- Stops a swinging wheel arm from sliding out of its pivot.
- The arm's journal is 89.89 mm in diameter. Its end face is the datum and has three M12 threads, 24 mm deep, on a 50 mm circle.
- Round the journal lies the flange of a bronze bush, 120 mm outside. Its face is 0.2 mm behind the journal's end; the arm has the same play at the pivot's other end.
- The arm swings 6.1 degrees each way, slowly, and this part swings with it against the bush.
- The wheel pushes along the pivot with up to 5.8 kN, in either direction.
- Dusty, sometimes splashed, inside a frame where a fitter reaches it through a hatch.
- 240 a year.

A plain disc does this job. It bolts hard against the journal's end, and its overhanging rim catches the bush flange after 0.2 mm.

I make it 120 mm across, the same as the flange, so the whole bronze face works. The rim overhangs the journal by 15 mm. The flange pushes it away from the journal, so only the screws hold the disc back, and 5.8 kN acting in the middle of that overhang has a lever of 27.5 mm to their circle. Across the 117 mm of metal left between the holes there, a 14 mm thickness sees about 42 MPa, where C45 yields at some 275 MPa. The rim gives by about 0.01 mm, so the disc stays flat and the end play holds. The thickness also leaves an M12 × 35 screw 21 mm of thread in the journal.

Three 13.5 mm holes on the 50 mm circle take the screws. The running face has only a 0.5 mm chamfer, to keep its width; the outer edge has 2 mm for the fitter's hands.

It is turned from a sawn slice of C45, drilled and zinc plated against the damp.

The model, in CadQuery:

```python
"""Pivot cap."""

import cadquery as cq

CLEAR = {3: 3.2, 4: 4.5, 5: 5.5, 6: 6.6, 8: 9, 10: 11, 12: 13.5, 16: 17.5, 20: 22}
CAP_D = 120
CAP_T = 14
CAP_CIRCLE = 50


result = (
    cq.Workplane("XY")
    .circle(CAP_D / 2)
    .extrude(CAP_T)
    .faces("<Z").edges().chamfer(0.5)
    .faces(">Z").edges().chamfer(2)
    .faces(">Z").workplane(origin=(0, 0, 0))
    .polarArray(CAP_CIRCLE / 2, 0, 360, 3)
    .hole(CLEAR[12])
)
```
